This bar locks a plug in its housing until five sliders below it all show a gate. One per lock, 200,000 a year, in grease. Heights are from the plug's axis, mm. The plug has a slot 1.65 wide and 20.15 long with round ends, its floor at 3.2. Above it runs the Ø13 bore with a vee groove: peak at 7.1, flanks falling 30° to each side. Turning the plug must cam the bar out of the groove until it lies inside the bore. Ungated sliders have their tops at 3.85, 1.5 wide along the bar; gates are 2.1 wide across the bar and cut to 3.2, and a wrong key can leave one 0.9 off the bar's middle. Two springs, Ø1.5, stand 18.5 apart on pockets at 1.85 and push upwards; they need at least 1.6 of length. With a wrong key forced at 2.5 N·m, the groove presses the bar down with about 640 N, possibly onto one slider.

The bar has three levels to satisfy, and its height settles them all. At 3 mm high it rises in the groove until its top is at 7.01 and its underside at 4.01, 0.16 mm above the sliders, which can then move freely. Pressed into the bore, the underside comes down to 3.5, still 0.3 mm above the gates' floors. If one slider shows no gate, the bar stops at 3.85 and about 0.35 mm of ridge stays in the groove.

The ridge has 30° flanks to match the groove and a 0.3 mm land, so it does not end in a knife edge. The bar is 1.5 mm wide and 20 mm long with round ends, an easy fit in the slot; each end covers a spring.

One slider may take the whole 640 N on a strip under 1 mm², so I mould it in 420 stainless and harden it. The even section suits metal injection moulding.

The part in OpenSCAD (millimetres):

```openscad
// Side bar. Z runs up from its underside, not from the plug's axis.

$fn = 96;

SIDE_T = 1.5;
BAR_SPAN = 18.5;
BAR_H = 3;
BAR_LAND = 0.3;
BAR_SLOPE = 30;

eaves = BAR_H - (SIDE_T - BAR_LAND / 2) * tan(BAR_SLOPE);

// its ridge fits the groove in the bore
module ridge() {
    rotate([90, 0, 90])
        linear_extrude(height = 2 * BAR_SPAN, center = true)
            polygon([
                [-SIDE_T, 0],
                [SIDE_T, 0],
                [SIDE_T, eaves],
                [BAR_LAND / 2, BAR_H],
                [-BAR_LAND / 2, BAR_H],
                [-SIDE_T, eaves]
            ]);
}

intersection() {
    linear_extrude(height = BAR_H)
        hull()
            for (x = [-BAR_SPAN / 2, BAR_SPAN / 2])
                translate([x, 0])
                    circle(d = SIDE_T);
    ridge();
}
```
